Case for both gear stages of a conveyor gear motor, 20,000 a year. It holds 0.4 litre of oil. One person lifts the drive, so keep it light. Datum: motor axis at the motor joint; x into the case, z up.

- Motor, x 0: 80 mm spigot, 2.5 mm long; four M6 studs on a 100 mm circle.
- Layshaft along x at y −13.4, z 28.5: two 35 mm taper cups, backs facing at x 35.25 and 41.75. It enters from the motor side. Its 57 mm gear wheel, at x 16.5 to 23.5, follows through the spigot bore. Tooth load at its bevel pinion 1.7 kN.
- Output shaft along y at x 110, z 18: 78 mm ring gear; 62 mm bearing from y −25.5 to −41.5, up to 5 kN, with a 62 mm seal outside.
- Cover at y 26: 79 mm spigot, M5 screws.
- Output flange at y −52, where one is wanted: four M6 screws on an 80 mm circle.
- Bracket over or under, 50 mm from the output axis: four M6 bolts, 60 (x) by 86 mm, 1.8 kN each.
- Three M10 x 1 oil ports: drain, level and breather.

The 78 mm ring gear needs running room, so the space round it is 84 mm high behind a 79 mm opening. A steel core couldn't be drawn out of that, and a split case would cut through the bearing bores. So the case is cast in a gravity die round a sand core. A356 keeps it at about a third of iron's weight.

Both taper cups sit in one through bore, 0.025 mm tight. Each bears on a circlip, and a 3.5 mm land between the two grooves takes the thrust. The layshaft passes through a 35.8 mm opening bored in the motor flange. A slot between the cups lets oil in.

The feet are flanges about 7 mm thick over open side pockets, so the M6 bolts go right through and can be reached from the side. The end face has the same hole pattern.

Joints, bores and feet are machined, and the outside is painted.

The part in CadQuery (millimetres):

```python
"""Gear housing."""

from math import cos, radians, sin, sqrt, tan
import cadquery as cq

DRAFT = 1.5
K7 = 0.01
N7 = 0.025
PINION = (0.6, 9, 35, 0.4, 20)
WHEEL = (0.6, 77, -35, -0.4, 20)
HYPOID_OFFSET = 10.5
CENTRES = PINION[0] * (PINION[1] + WHEEL[1]) / 2 / cos(radians(PINION[2]))
OUT_X, OUT_Z = 110, 18  # output axis
MID_Z = OUT_Z + HYPOID_OFFSET  # bevel pinion's axis
MID_Y = -sqrt(CENTRES**2 - MID_Z**2)
FLANGE_D, SPIGOT_D, STUD_R = 120, 80, 50
FACE_Y, FOOT, END, POCKET_Y, FLOOR_Y = 52, 50, 47, 29, 26  # side faces, feet, end face, near and far pocket floors, from the output's middle
FOOT_HOLES = [(u, v) for u in (-30, 30) for v in (-43, 43)]
LUG_R, OUT_BORE, MID_BORE, COVER_BORE, COVER_SEAT = 40, 62, 35, 79, 81
COVER_HOLES = [(u, v) for u in (-33, 33) for v in (-33, 33)]
OUT_CLIP_Y = 42.5
CUP_X, MID_BOSS = (35.25, 41.75), (25.5, 51.5)  # backs of the taper bearings' cups and ends of their boss
CUP_GROOVES = (CUP_X[0] - 0.1, CUP_X[1] - 1.5)  # the preload holds each cup's circlip against the land between them
MID_OPENING = 35.8
PORT_Y, PORTS = 49, [(45, -18.5), (56, 26), (45, 50)]  # x and z of drain, level plug and breather
SPOTS = [(-32, 56), (32, 56)]  # spare oil ports, left blind


def polar(radius, angle):
    return radius * cos(radians(angle)), radius * sin(radians(angle))


def four(radius):
    return [polar(radius, 90 * k) for k in range(4)]


def mirrored(half):
    return [*half, *[(-u, v) for u, v in half[::-1] if u]]


def shifted(plane, x=0, y=0, z=0):
    """The same plane, with its origin moved in its own coordinates."""
    return cq.Plane(plane.toWorldCoords((x, y, z)), plane.xDir, plane.zDir)


def under(plane):
    """The same plane, facing the other way."""
    return cq.Plane(plane.origin, plane.xDir, -plane.zDir)


def turned(plane, points):
    """A section of (radius, z) points, revolved about a plane's normal."""
    section = cq.Plane(plane.origin, plane.xDir, -plane.yDir)
    return cq.Workplane(section).polyline(points).close().revolve(360, (0, 0, 0), (0, 1, 0))


def rod(plane, d, start, end, draft=0):
    """A round along a plane's normal; with draft it narrows toward its end."""
    return turned(plane, [(0, start), (d / 2, start), (d / 2 - abs(end - start) * tan(radians(draft)), end), (0, end)])


def drilled(plane, places, d, depth, core=0):
    """Drilled holes under a plane; with a core size they are tapped, and the drill runs 3 further."""
    r, floor = (core / 2, depth + 3) if core else (d / 2, depth)
    hole = [(0, 0), (d / 2, 0), (d / 2, -depth), *([(r, -depth), (r, -floor)] if core else []), (0, -floor - 0.6 * r)]
    return [turned(shifted(plane, u, v), hole) for u, v in places]


def polygon(points):
    return cq.Sketch().polygon([*points, points[0]])


def rounded(width, height, r):
    return cq.Sketch().rect(width, height).vertices().fillet(r)


def drafted(plane, sketch, height):
    """A sketch, extruded with draft from a plane."""
    return cq.Workplane(plane).placeSketch(sketch).extrude(height, taper=DRAFT)


def crowned(x0, x1, z0, z1, half):
    """A block drafted both ways from a parting at y = 0."""
    parting = cq.Plane(((x0 + x1) / 2, 0, (z0 + z1) / 2), (1, 0, 0), (0, -1, 0))
    outline = cq.Sketch().rect(x1 - x0, z1 - z0)
    return drafted(parting, outline, half).union(drafted(under(parting), outline, half))


CIRCLIP_GROOVE = {35: (37, 1.6), 62: (65, 2.15)}  # DIN 472: diameter, width


def groove(d, z, plane):
    """A circlip's groove, from z upward, in a bore of size d."""
    floor, width = CIRCLIP_GROOVE[d]
    mouth = d / 2 - 1
    return turned(plane, [(floor / 2, z), (mouth, z), (mouth, z + width), (floor / 2, z + width)])


YZ = cq.Plane.named("YZ")
ZY = cq.Plane.named("ZY")
NEAR = cq.Plane((OUT_X, 0, OUT_Z), (1, 0, 0), (0, -1, 0))  # on the output axis, toward the shaft end
FAR = cq.Plane((OUT_X, 0, OUT_Z), (1, 0, 0), (0, 1, 0))
MID = cq.Plane((0, MID_Y, MID_Z), (0, 1, 0), (1, 0, 0))  # on the bevel pinion's axis
FEET = [cq.Plane((OUT_X, 0, OUT_Z + FOOT), (1, 0, 0), (0, 0, 1)), cq.Plane((OUT_X, 0, OUT_Z - FOOT), (1, 0, 0), (0, 0, -1)),
        cq.Plane((OUT_X + END, 0, OUT_Z), (0, 0, 1), (1, 0, 0))]


def housing_outside():
    """The gear housing as cast, without its room."""
    pad, face = FOOT + 2.4, FACE_Y + 1
    top = [(-52, 45.5), (-41, pad), (-20, pad), (-12, 48.4), (12, 48.4), (20, pad), (END + 2.4, pad)]
    head = polygon([*[(x, -z) for x, z in top], *top[::-1]]).vertices(">X").fillet(10)
    case = drafted(NEAR, head, face).union(drafted(FAR, head, face))
    ramps = (  # ramps from the side faces down to the body
        cq.Workplane(origin=(0, 0, OUT_Z))
        .polyline([(58, -41), (69, -face), (170, -face), (170, face), (69, face), (58, 41)])
        .close()
        .extrude(60, both=True)
    )
    case = case.intersect(ramps)
    for side, floor in ((NEAR, POCKET_Y), (FAR, FLOOR_Y + 1)):
        case = case.cut(drafted(under(shifted(side, -10, 0, face)), rounded(103.4, 86.4, 4), face - floor))
    case = case.union(rod(NEAR, 75.4, POCKET_Y, face, DRAFT))
    for size in ((92, 17), (15, 91)):  # lugs for an output flange
        case = case.union(drafted(shifted(NEAR, z=POCKET_Y), rounded(*size, 2), face - FLOOR_Y))
    section = polygon(mirrored([(0, -30), (42, -28.9), (42, -15), (44.5, -11), (44.5, -1), (47.5, 3), (47.5, 35), (44.5, 65.5), (0, 66.7)]))
    section = section.vertices("not (<Y or >Y)").fillet(2.5)
    body = cq.Workplane("YZ").placeSketch(section).extrude(75)
    case = case.union(body.intersect(crowned(1, 69.5, -40, 80, 50)))
    case = case.union(rod(YZ, FLANGE_D, -3, 20).intersect(crowned(-2.6, 19.5, -70, 70, 61)))
    for x, z in PORTS:
        case = case.union(rod(cq.Plane((x, 0, z), (1, 0, 0), (0, 1, 0)), 18, 39, PORT_Y + 1, 3))
    return case


def housing_room():  # formed by a sand core
    wheel_room = polygon(mirrored([(37.5, -25), (37.5, -14), (44, 6), (44, 35), (40.5, 61.5)])).vertices().fillet(4)
    room = cq.Workplane("YZ", origin=(14.5, 0, 0)).placeSketch(wheel_room).extrude(49.5).faces(">X").edges().fillet(1.5)
    ring_room = (
        cq.Workplane(shifted(FAR, -9, 0, 4 - POCKET_Y))
        .placeSketch(rounded(103, 84, 8))
        .extrude(POCKET_Y + 10)
        .faces("<Y")
        .edges()
        .fillet(3)
    )
    room = room.union(ring_room)
    for u, v in COVER_HOLES:
        room = room.cut(rod(shifted(FAR, 1.1 * u, 1.1 * v), 18, 9.5, 15))
    room = room.cut(rod(MID, 45, *MID_BOSS))  # bearing boss and its ribs
    boss = cq.Workplane(origin=(sum(MID_BOSS) / 2, MID_Y, MID_Z))
    room = room.cut(boss.box(20, 130, 6)).cut(boss.rect(20, 6).extrude(40))
    room = room.union(boss.rect(8, 8).extrude(-25))  # lets the oil in between the cups
    room = room.union(rod(YZ, SPIGOT_D - 2, -20, 11)).union(rod(MID, MID_BORE - 2, -20, 60))
    above = cq.Workplane(origin=(0, 0, -24)).rect(100, 100).extrude(100)
    room = room.union(rod(YZ, SPIGOT_D - 4, 0, 15).intersect(above))
    return room.union(rod(NEAR, OUT_BORE - 2, 0, 70)).union(rod(FAR, COVER_BORE - 2, 0, 42))


case = housing_outside().cut(housing_room())
for face in [*FEET, shifted(NEAR, z=FACE_Y), shifted(FAR, z=FACE_Y), ZY]:
    case = case.cut(cq.Workplane(face).rect(125, 125).extrude(5))
case = case.cut(cq.Workplane(shifted(FAR, z=FLOOR_Y)).placeSketch(rounded(COVER_SEAT, COVER_SEAT, 7.5)).extrude(2))

cuts = [rod(YZ, SPIGOT_D, 0, 4), rod(MID, MID_BORE - N7, *MID_BOSS), rod(NEAR, OUT_BORE - K7, 0, FACE_Y), rod(FAR, COVER_BORE, 13, FLOOR_Y),
        rod(FAR, COVER_BORE + 1.6, FLOOR_Y, FLOOR_Y - 2, 30), rod(NEAR, OUT_BORE + 1, FACE_Y, FACE_Y - 2, 30),
        rod(MID, MID_OPENING, 0, 16), rod(MID, MID_BORE + 0.6, MID_BOSS[0], MID_BOSS[0] + 2, 30),
        groove(OUT_BORE, OUT_CLIP_Y, NEAR), *[groove(MID_BORE, x, MID) for x in CUP_GROOVES]]
cuts += drilled(ZY, four(STUD_R), 6, 9, 5) + drilled(shifted(NEAR, z=FACE_Y), four(LUG_R), 6, 12, 5)
cuts += drilled(shifted(FAR, z=FLOOR_Y), COVER_HOLES, 5, 9.5, 4.2) + [hole for face in FEET for hole in drilled(face, FOOT_HOLES, 6.6, 8)]
cuts += [rod(shifted(YZ, *spot), 10, 0, 2.6) for spot in SPOTS]
for x, z in PORTS:  # oil ports M10 x 1
    port = cq.Plane((x, PORT_Y, z), (1, 0, 0), (0, 1, 0))
    cuts += [rod(port, 20, 0, 2), rod(port, 10, -16, 0)]
for cut in cuts:
    case = case.cut(cut)

result = case
```
